This is the rear half of a 34 cc two-stroke's crankcase. It holds one end of the crankshaft, half the cylinder's foot and the rope starter. Sizes in mm: x across and y up from the crankshaft, z rearward from the cylinder's axis.

- Front half: 0.5 gasket centred on z 0; M5 screws at (±33, 12) and (±22, -27); two fixed 4 mm dowels at (±27.5, 21.5), 5.25 proud of its face.
- Crank and rod sweep radius 27, back to z 14. The 38 mm piston comes down to y 27.
- Bearing 6201 (32 x 10) from z 15, already on the crankshaft at assembly; seal 22 x 7 from z 25.5.
- Cylinder gasket at y 36; M5 screws at x ±20, z 24.
- Starter housing at z 60; M5 screws at (±42, ±32). A 57 mm cup turns inside from z 38.
- Firing load 1.7 kN on the bearing; oil, petrol, 120 °C.
- 40,000 a year.

The bearing decides most of this part. Its seat must be tight, yet slide over a bearing that is already on the shaft. I bore it to 31.98, which is 0.02 tight. Warming the case by 100 °C opens it by 32 × 100 × 22e-6 = 0.07 mm, so it drops on without force through the balls. The front half must be just as warm: the dowels stand 55 mm apart, and warming this half alone would spread their holes by 55 × 100 × 22e-6 = 0.12 mm, against 0.02 play. With bearing and case both at 120 °C the seat outgrows the steel ring by 32 × 100 × (22 - 12)e-6 = 0.032 mm, so the grip is lost and about 0.012 play is left. As drawn, then, the seat is not tight when hot. The bearing's outer ring must also be bonded in, with a retaining compound that stands oil, petrol and 150 °C, brushed thinly on the ring before the warm case drops over it; creep must be tested.

The case is die cast in A380 with walls of about 3 mm, including the ring round the bearing. A skirt runs from the crank chamber back to the starter's face and encloses the front of the cup.

The dowel holes are reamed to 4.02, so the dowels slide in, and in the same set-up as the bearing's seat, so the two halves' seats line up. They are blind, with 3 mm of metal behind, which shuts the dowels in. Seats, joint face, deck and threads are machined; the rest stays as cast with draft.

The model, in FreeCAD:

```python
"""Rear crankcase."""

import math
import FreeCAD as App
import Part
from FreeCAD import Vector

CAST = 3
SEAT_FIT = 0.01
MAIN_Z = 15
MAIN_D = 32
MAIN_W = 10
MAIN_SEAT, END_PLAY = MAIN_D - 2 * SEAT_FIT, 0.1  # N7
SEAL_D, SEAL_Z, SEAL_W = 22, 25.5, 7
HUB_Z = 38
CHAMBER_R, DECK, GASKET = 29, 36, 0.5
PLATE_Z = 33
STARTER_Z = 60
CASE_SCREWS = [(s * x, y) for x, y in ((33, 12), (22, -27)) for s in (1, -1)]
DOWELS = [(27.5, 21.5), (-27.5, 21.5)]
DOWEL_D = 4
DOWEL_PLAY = 0.02
DOWEL_SEAT, DOWEL_FLOOR = GASKET / 2 + 5.5, GASKET / 2 + 7  # the holes are blind and shut the dowels in: the ends of the reamed and the drilled part
HOUSING_SCREWS = [(x, y) for x in (42, -42) for y in (32, -32)]
FOOT_X = 24
FOOT_Y = 20
PITCH = {2: 0.4, 4: 0.7, 5: 0.8, 6: 1, 8: 1.25, 10: 1.5, 14: 1.25}


def outline(points, z=0, inset=0):
    """A convex wire through (x, y) or (x, y, corner radius), at z and moved inwards by the inset."""
    corners = []
    for i, (x, y, *radius) in enumerate(points):
        corner = Vector(x, y, z)
        a = (Vector(*points[i - 1][:2], z) - corner).normalize()
        b = (Vector(*points[(i + 1) % len(points)][:2], z) - corner).normalize()
        half = a.getAngle(b) / 2
        inwards = (a + b).normalize()
        corner = corner + inwards * (inset / math.sin(half))
        if radius:
            r = radius[0] - inset
            length = r / math.tan(half)
            corners.append((corner + a * length, corner + inwards * (r / math.sin(half) - r), corner + b * length))
        else:
            corners.append((corner,))
    edges = []
    for before, corner in zip(corners[-1:] + corners[:-1], corners):
        edges.append(Part.LineSegment(before[-1], corner[0]).toShape())
        if len(corner) == 3:
            edges.append(Part.Arc(*corner).toShape())
    return Part.Wire(edges)


def both_sides(*half):
    """The points of the outline of which this is the half at +x."""
    return [(-p[0], *p[1:]) for p in half] + list(half[::-1])


def turned(*profile):
    """The profile (r, z), revolved about Z."""
    points = [Vector(r, 0, z) for r, z in profile]
    face = Part.Face(Part.makePolygon(points + points[:1]))
    return face.revolve(Vector(0, 0, 0), Vector(0, 0, 1), 360)


def slab(points, z0, z1, draft=1):
    """The outline at z0, extruded to z1; it narrows by the draft on its way."""
    inset = abs(z1 - z0) * math.tan(math.radians(draft))
    return Part.makeLoft([outline(points, z0), outline(points, z1, inset)], True, True)


def drafted(points, y0, y1):
    """The outline (x, z) at y0, extruded towards the deck at y1 and tilted by the draft."""
    face = Part.Face(outline(points))
    face.rotate(Vector(0, 0, 0), Vector(1, 0, 0), 90)
    face.translate(Vector(0, y0, 0))
    solid = face.extrude(Vector(0, y1 - y0, 0))
    solid.rotate(Vector(0, 0, 0), Vector(1, 0, 0), -1.5)
    return solid


def posts(places, d, z0, z1, draft=1):
    """Round bosses or holes, d across at z1 and wider by the draft at z0."""
    height = abs(z1 - z0)
    foot = d / 2 + height * math.tan(math.radians(draft))
    return Part.makeCompound([Part.makeCone(foot, d / 2, height, Vector(x, y, z0), Vector(0, 0, z1 - z0)) for x, y in places])


def tap(at, along, m, depth):
    """What a drill and a tap take out."""
    r, deep = round(m - PITCH[m], 1) / 2, depth + 3 * PITCH[m]
    tool = turned((0, 0), (m / 2, 0), (m / 2, depth), (r, depth), (r, deep - 0.6 * r), (0, deep))
    tool.Placement = App.Placement(Vector(*at), App.Rotation(Vector(0, 0, 1), Vector(*along)))
    return tool


DECK_MOUTH = [(20.5, -1), (20, 9, 6), (9, 25, 4)]  # the piston's skirt and the charge pass here
DECK_TAPS = [tap((x, DECK, FOOT_X), (0, -1, 0), 5, 15) for x in (FOOT_Y, -FOOT_Y)]
REAR_DOWEL_HOLE = DOWEL_D + DOWEL_PLAY
REAR_CASE_HOLES = DECK_TAPS + [tap((*p, 0), (0, 0, 1), 5, 20) for p in CASE_SCREWS] + [tap((*p, STARTER_Z), (0, 0, -1), 5, 15) for p in HOUSING_SCREWS]


def tub_outline(inset=0):
    return both_sides((30 - inset / 2, DECK + 0.9 - inset, 4), (44 - inset, 21 - inset / 3, 10 - inset), (42 - inset, -16, 20), (26 - 0.6 * inset, -39 + inset, 13 - inset))


def starter_seat(inset=0):
    return both_sides((28 - inset / 5, 42.5 - inset, 6), (46.5 - inset, 35.5 - 0.7 * inset, 4.5 - inset), (46.5 - inset, 0.7 * inset - 35.5, 4.5 - inset), (28 - inset / 5, inset - 42.5, 6))


def crankcase_middle(plate):
    """Crank chamber, deck, bearing boss, and the plate that carries the rest."""
    floor = MAIN_Z + CAST
    case = slab(plate, PLATE_Z, PLATE_Z + CAST).fuse(slab(tub_outline(), PLATE_Z, MAIN_Z))
    case = case.cut(slab(tub_outline(CAST + 0.5), PLATE_Z + CAST, floor, 1.5))
    parts = [
        posts([(0, 0)], 2 * CHAMBER_R + 7, MAIN_Z, 0),
        posts(CASE_SCREWS, 10, MAIN_Z, 0),
        posts(DOWELS, 8, MAIN_Z, 0),
        slab(both_sides((26, DECK + 0.58, 1), (26, 19)), MAIN_Z, 0),
        posts([(0, 0)], MAIN_D + 6, floor, MAIN_Z + MAIN_W + 2.5, 2),
        posts([(0, 0)], SEAL_D + 7, floor, PLATE_Z + 2, 2),
        drafted([(-18, floor - 1), (18, floor - 1), (10.5, 27.5, 5), (-10.5, 27.5, 5)], 14, DECK - 1),
    ]
    for x in (FOOT_Y, -FOOT_Y):
        parts.append(drafted([(x - 4.5, floor - 1), (x + 4.5, floor - 1), (x + 4, 29.2, 3.8), (x - 4, 29.2, 3.8)], 19, DECK - 1))
    for part in parts:
        case = case.fuse(part).removeSplitter()
    case = case.cut(posts([(0, 0)], 2 * CHAMBER_R - 1, 0, MAIN_Z, 2))
    case = case.cut(drafted(both_sides(*DECK_MOUTH), 20, DECK + 3))
    return case.cut(posts(DOWELS, 3, floor, DOWEL_FLOOR + CAST, 3))  # cored from behind, to one wall from the dowels' holes


def rear_crankcase_casting():
    screw_posts = slab(starter_seat(1), PLATE_Z, STARTER_Z).common(posts(HOUSING_SCREWS, 9, PLATE_Z + CAST, STARTER_Z))
    case = slab(starter_seat(), PLATE_Z, STARTER_Z).cut(slab(starter_seat(CAST), STARTER_Z, PLATE_Z))
    return case.fuse(screw_posts).fuse(crankcase_middle(starter_seat())).removeSplitter()


seat = MAIN_Z + MAIN_W + END_PLAY
case = rear_crankcase_casting()
case = case.cut(turned((0, 0), (MAIN_SEAT / 2, 0), (MAIN_SEAT / 2, seat), (SEAL_D / 2, seat), (SEAL_D / 2, SEAL_Z + SEAL_W), (8, SEAL_Z + SEAL_W), (8, HUB_Z), (0, HUB_Z)))

# the deck's and the gasket's faces
case = case.cut(Part.makeBox(70, 4, PLATE_Z, Vector(-35, DECK, 0)))
case = case.cut(Part.makeCylinder(99 / 2, GASKET / 2))

for tool in REAR_CASE_HOLES:
    case = case.cut(tool)

# the dowels' holes, drilled and then reamed
pilot_r = (DOWEL_D - 0.2) / 2
pilot = turned((0, 0), (pilot_r, 0), (pilot_r, DOWEL_FLOOR - 0.36 * pilot_r), (0, DOWEL_FLOOR))
for x, y in DOWELS:
    case = case.cut(pilot.translated(Vector(x, y, 0)))
    case = case.cut(Part.makeCylinder(REAR_DOWEL_HOLE / 2, DOWEL_SEAT, Vector(x, y, 0)))

result = case.removeSplitter()
Part.show(result)
```
